A solar toy's gearbox needs its last, slowest gear, fixed to the steel output shaft. Levels run along the shaft from the outer face of its collar.

- Shaft: collar 3.3 mm across from −0.7 to 0; knurl 2.4 mm across from 0 to 1.9; then 2.3 mm plain. The gear goes on from the plain end and stops at the collar.
- Driver: 10 teeth, module 0.5, 20°, profile shift +0.4, 12 mm away, teeth from −1.05 to 1.15. Ratio 3.8 to 1.
- The driver's own large wheel, 19.6 mm across, turns beside this gear and ends at −1.05.
- A loose gear on the same shaft ends at −0.8. The housing's bearing face is at 2.3.
- 19 rpm; 32 N mm running, 69 N mm stalled.
- Clean and dry, no grease.
- 100,000 a year.

The ratio and centres call for 38 teeth of module 0.5 with a shift of −0.4. Stalled, a tooth carries 69/9.5 = 7.3 N. On a 1.8 mm face that is about 7.3/(1.8 × 0.5 × 0.3) = 27 MPa, which acetal bears, and acetal runs dry. At this volume it is injection moulded.

Axial room is short, so the gear sinks over the collar: a recess 3.5 mm wide and 0.7 mm deep lets the teeth start level with the collar's inner end. The whole gear is 2.9 mm long and leaves 0.1 mm at each end.

The 2.32 mm bore is 0.08 mm under the knurl, which bites into it and takes the torque. A 5.4 mm hub leaves 1.5 mm of wall round the press fit, and a lead-in at the collar side starts the shaft.

The gate sits in a dimple 0.5 mm deep on the flat side. The driver's wheel passes that face at 0.35 mm, and a proud gate stub could rub on it.

CAD program (CadQuery, mm):

```python
"""Output gear."""

from math import acos, cos, degrees, radians, sin, tan, tau
import cadquery as cq


def polar(length, angle):
    return length * cos(radians(angle)), length * sin(radians(angle))


DRAFT = 1
LEAD = 0.3
PLAY = 0.1
GATE_DIMPLE, GATE_SUNK = 2, 0.5  # keeps a gate's stub under a running face
BEARING_IN = 10.3
FINE = 0.5
BIG_TEETH = 38
FINE_SHIFT = 0.4
FIRST_LAYER = 1.45
LAYER = 1.95
FINE_FACE = 1.6
LAST_LAYER = FIRST_LAYER + 3 * LAYER
SHAFT_COLLAR = 3.3
SHAFT_COLLAR_LONG = 0.7
KNURL_BORE = 2.32
FINE_GATE = (6, 0)  # outside the track of the loose gear's end, which is 6.3 mm across


def gear(module, teeth, shift):
    """Involute teeth of 20 degrees with a moulded gear's backlash; one tooth points along +Y. A pinion's tips are shortened."""
    pressure, pitch_r = radians(20), module * teeth / 2
    base, root, tip = pitch_r * cos(pressure), pitch_r + module * (shift - 1.25), pitch_r + module * (shift + (0.9 if shift > 0 else 1))

    def half(r):
        roll = acos(min(base / r, 1))
        return degrees((tau / 4 + 2 * shift * tan(pressure) - 0.09) / teeth + tan(pressure) - pressure - tan(roll) + roll)

    foot = max(base, root)
    middle = foot + 0.45 * (tip - foot)
    step = 360 / teeth
    outline = cq.Workplane("XY").moveTo(*polar(foot, 90 - half(foot)))
    for k in range(teeth):
        mid = 90 + k * step
        outline = (
            outline
            .threePointArc(polar(middle, mid - half(middle)), polar(tip, mid - half(tip)))
            .lineTo(*polar(tip, mid + half(tip)))
            .threePointArc(polar(middle, mid + half(middle)), polar(foot, mid + half(foot)))
            .lineTo(*polar(root, mid + half(foot)))
            .lineTo(*polar(root, mid + step - half(foot)))
        )
        if k < teeth - 1:
            outline = outline.lineTo(*polar(foot, mid + step - half(foot)))
    return outline.close()


def make_output_gear():
    """Pressed over the shaft's knurl, up to its collar.

    Z = 0 is the flat side, at the brief's level -0.7, and Z runs toward the bearing.
    BEARING_IN and LAST_LAYER count from the gearbox's middle, 8 mm inward of the collar's outer face.
    """
    long = BEARING_IN - PLAY - LAST_LAYER
    r = KNURL_BORE / 2
    boss = (
        cq.Workplane("XY", origin=(0, 0, FINE_FACE))
        .circle(5.4 / 2)
        .extrude(long - FINE_FACE, taper=DRAFT)
    )
    collar = cq.Workplane("XY").circle((SHAFT_COLLAR + 0.2) / 2).extrude(SHAFT_COLLAR_LONG, taper=DRAFT)
    bore = (
        cq.Workplane("XZ")
        .polyline([
            (0, SHAFT_COLLAR_LONG),
            (r + LEAD / 2, SHAFT_COLLAR_LONG),
            (r, SHAFT_COLLAR_LONG + LEAD),
            (r, long),
            (0, long),
        ])
        .close()
        .revolve(360, (0, 0, 0), (0, 1, 0))
    )
    dimple = cq.Workplane("XY", origin=(*FINE_GATE, 0)).circle(GATE_DIMPLE / 2).extrude(GATE_SUNK, taper=10)
    return (
        gear(FINE, BIG_TEETH, -FINE_SHIFT)
        .extrude(FINE_FACE + 0.2)
        .union(boss)
        .cut(collar)
        .cut(bore)
        .cut(dimple)
    )


result = make_output_gear()
```
